The rotating top of a drone's outrunner motor. It carries the ring of magnets and two propeller blades, and passes torque from one to the other.

Datum: the motor's mounting face on the rotor axis, z toward the blades.
- Magnet ring: 162 mm bore, 168 mm outside, top at z = 48 mm. It runs 0.6 mm from the stator.
- Shaft: 17 mm seat from z = 44 mm, a 14 mm hexagon from 52.5 to 57.5 mm, then M12. A washer under the hub at z = 44 mm; above it a 24 mm washer and an 18 mm nut, turned by a socket.
- Blade studs: 12 mm, 57 mm either side of the axis, with 17 mm heads below. The blades' washers lie at z = 77 mm.
- A ventilated cover rests at z = 74 mm on two M4 screws, 57 mm out, square to the studs.
- 30 N·m of torque; 40 N·m of rocking once a turn.
- Each blade, 0.43 kg with its centre of mass 0.33 m from the axis, pulls its stud outward with 6.9 kN at 2,100 rpm, at z = 87 mm. An aluminium bridge, 40 x 6 mm, ties the two studs together from z = 97 to 103 mm.
- The windings need moving air. Rain and spray.
- 160,000 a year.

The 0.6 mm gap asks for a true-running ring, and the volume asks for a casting. So I die-cast the cap in A380 and turn the ring's spigot and the hub's bore in one chucking.

Eight spokes join rim and hub. They are 23 mm deep, since depth resists rocking best, and they stir the cooling air as they turn. Six are 4.2 mm thick at the root. The two under the studs are 7.4 mm; if they alone took the 40 N·m, each would see 20 N·m on about 600 mm³, or 33 MPa. All run at full depth into a 38 mm crown round the nut.

The blades' pull is the greater load. It acts 26.5 mm above the middle of the spokes: 183 N·m, or 305 MPa on the same section, and A380 yields at about 160 MPa. So the cap relies on the bridge across its studs. By the stiffness of spokes, studs and bridge, with 0.05 mm of play at each stud, I reckon that the bridge takes 3.7 kN, 39.5 mm above the spokes' middle. That leaves each of the two spokes 37 N·m, and 3.2 kN on 156 mm²: 82 MPa, or 115 MPa with the rocking. The rotor must never run without its bridge.

The crown leaves a well of 29.5 mm for the socket. Water would stand in it, so a 3 mm hole drains it.

The stud bosses are 30 mm across and rise to the blades' washers, with reamed holes and pockets below for the heads. Torque goes straight from rim to studs. The hexagon broached in the hub only holds the shaft while its nut is tightened.

The part in CadQuery (millimetres):

```python
"""Rotor cap."""

import math
import cadquery as cq

CORE_DRAFT = 1.5
STOCK = 0.4  # left on cast faces that are machined
LEAD_IN = 0.5
SEAM = 127  # where a round face closes, clear of the partings
PITCH = {3: 0.5, 4: 0.7, 5: 0.8, 6: 1.0, 8: 1.25, 10: 1.5, 12: 1.75}  # ISO 261 coarse
BELL_D = 168
BELL_BORE = 162
BELL_TOP = 48
CAP_PARTING, CAP_RIM_TOP, CAP_SPIGOT_Z, HUB_D, HUB_Z, HUB_TOP, SPOKES = 49, 57, 44, 28, 44, 58, 8
SPOKE_R, SPOKE_T, SPOKE_TOP, SPOKE_FILLET, VANE_R, STUD_SPOKE_T, STUD_BOSS_D = 82, 4.2, 72, 4, 77, 7.4, 30
CROWN_D, NUT_WELL_D, WELL_DRAIN_D, WELL_DRAIN_ANGLE = 38, 29.5, 3, 1.5 * 360 / SPOKES  # the spokes run at full depth into a crown round the nut
SHAFT_SEAT_D = 17
SHAFT_FLATS = 14
SHAFT_HEX_Z = 53
COVER_TOP = 76
COVER_WALL = 2
STUD_R = 57
STUD_D = 12
STUD_HEAD_Z = 68
STUD_BOSS_TOP = 77
DOWN = (0, 0, -1)
BOTH = (1, -1)


def cos(a):
    return math.cos(math.radians(a))


def sin(a):
    return math.sin(math.radians(a))


def tan(a):
    return math.tan(math.radians(a))


def polar(r, a):
    return r * cos(a), r * sin(a)


def turned(profile):
    """The (radius, height) profile revolved."""
    solid = cq.Workplane("XZ").polyline(profile).close().revolve(360, (0, 0, 0), (0, 1, 0))
    return solid.rotate((0, 0, 0), (0, 0, 1), SEAM)


def peg(d, z0, z1, draft=0.0, on=(0, 0)):
    """A round of d at z0 that narrows toward z1."""
    return turned([(0, z0), (d / 2, z0), (d / 2 - abs(z1 - z0) * tan(draft), z1), (0, z1)]).translate((*on, 0))


def cored(d, floor, mouth):
    """A bore as it is cast, with draft and stock."""
    return peg(d - 2 * STOCK, mouth, floor, CORE_DRAFT)


def drilling(at, along, d, depth, thread=0):
    """The hole that a drill, reamer or tap leaves."""
    r = (d - PITCH[d]) / 2 if thread else d / 2  # with a thread depth, d is the thread's size
    top = [(r, thread), (d / 2, thread), (d / 2, -1)] if thread else [(r, -1)]
    tool = turned([(0, -1), (0, depth), (r, depth - 0.6 * r), *top])
    return cq.Workplane(obj=tool.val().moved(cq.Plane(at, normal=along).location))


CAP_HOLES = [*(drilling((s * STUD_R, 0, STUD_BOSS_TOP), DOWN, STUD_D, 16) for s in BOTH),
             *(drilling((0, s * STUD_R, COVER_TOP - COVER_WALL), DOWN, 4, 14, 10) for s in BOTH),
             drilling((*polar(CROWN_D / 2, WELL_DRAIN_ANGLE), HUB_TOP + 2), (*polar(-1, WELL_DRAIN_ANGLE), 0), WELL_DRAIN_D, 8)]
CAP_SPIGOT = [(BELL_BORE / 2 - 1.53, CAP_SPIGOT_Z - 1), (BELL_BORE / 2 - 0.03, CAP_SPIGOT_Z + LEAD_IN), (BELL_BORE / 2 - 0.03, BELL_TOP),
              (BELL_D / 2 - 0.4, BELL_TOP), (BELL_D / 2 - 0.4, CAP_PARTING + 1.6), (BELL_D / 2 + 1, CAP_PARTING + 1.6)]
HUB_BORE = [(SHAFT_SEAT_D / 2 + 1.5, HUB_Z - 1), (SHAFT_SEAT_D / 2, HUB_Z + LEAD_IN), (SHAFT_SEAT_D / 2, SHAFT_HEX_Z), (SHAFT_FLATS / 2, SHAFT_HEX_Z),
            (SHAFT_FLATS / 2, HUB_TOP + 1)]


def cap_pockets():
    """For the studs' heads, and for the shaft's seat."""
    return [*(peg(21, CAP_PARTING, STUD_HEAD_Z, 2.5, (s * STUD_R, 0)) for s in BOTH), cored(SHAFT_SEAT_D, SHAFT_HEX_Z - STOCK, HUB_Z - 1)]


as_cast = False

rim = turned([(78.4, CAP_SPIGOT_Z), (BELL_BORE / 2 + 0.3, CAP_SPIGOT_Z), (BELL_BORE / 2 + 0.5, BELL_TOP - STOCK), (BELL_D / 2 - 0.1, BELL_TOP - STOCK),
              (BELL_D / 2, CAP_PARTING), (BELL_D / 2 - 0.2, CAP_RIM_TOP), (80, CAP_RIM_TOP), (78, CAP_PARTING)])
hub = turned([(0, HUB_Z - STOCK), (HUB_D / 2 - 0.2, HUB_Z - STOCK), (HUB_D / 2, CAP_PARTING - 1), (HUB_D / 2 + 1, CAP_PARTING), (0, CAP_PARTING)])

star = cq.Sketch().circle(CROWN_D / 2).rect(2 * SPOKE_R, STUD_SPOKE_T)
for k in range(1, SPOKES // 2):  # the spokes pump the cooling air
    star = star.rect(2 * SPOKE_R, SPOKE_T, angle=k * 360 / SPOKES)
star = (
    star.push([(s * STUD_R, 0) for s in BOTH])
    .circle(STUD_BOSS_D / 2 + 0.5)
    .reset()
    .clean()
    .vertices()
    .filter(lambda v: math.hypot(v.X, v.Y) < VANE_R)
    .fillet(SPOKE_FILLET)
    .reset()
)
spokes = cq.Workplane("XY", origin=(0, 0, CAP_PARTING)).placeSketch(star).extrude(SPOKE_TOP - CAP_PARTING, taper=CORE_DRAFT)

cap = rim.union(spokes).union(hub)
cap = cap.cut(turned([(VANE_R, SPOKE_TOP), (VANE_R + 2, HUB_TOP + 1), (SPOKE_R + 1, HUB_TOP + 1), (SPOKE_R + 1, SPOKE_TOP)]))
cap = cap.cut(peg(NUT_WELL_D, SPOKE_TOP, HUB_TOP, 3).faces("<Z").edges().fillet(1.5))
for s in BOTH:
    cap = cap.union(peg(STUD_BOSS_D, CAP_PARTING, STUD_BOSS_TOP, 1.5, (s * STUD_R, 0)))
    cap = cap.union(peg(9.6, CAP_PARTING, COVER_TOP - COVER_WALL, 1.5, (0, s * STUD_R)))
for pocket in [*cap_pockets(), peg(SHAFT_FLATS - 0.6, HUB_TOP, SHAFT_HEX_Z - STOCK, 2.5)]:
    cap = cap.cut(pocket)
if not as_cast:
    cap = cap.cut(turned([*CAP_SPIGOT, (BELL_D / 2 + 1, CAP_SPIGOT_Z - 1)]))
    cap = cap.cut(peg(HUB_D + 4, HUB_Z - 1, HUB_Z))
    cap = cap.cut(turned([(0, HUB_Z - 1), *HUB_BORE, (0, HUB_TOP + 1)]))
    cap = cap.cut(cq.Workplane("XY", origin=(0, 0, HUB_Z)).polygon(6, (SHAFT_FLATS + 0.2) / cos(30)).extrude(HUB_TOP - HUB_Z))
    for hole in CAP_HOLES:
        cap = cap.cut(hole)

result = cap
```
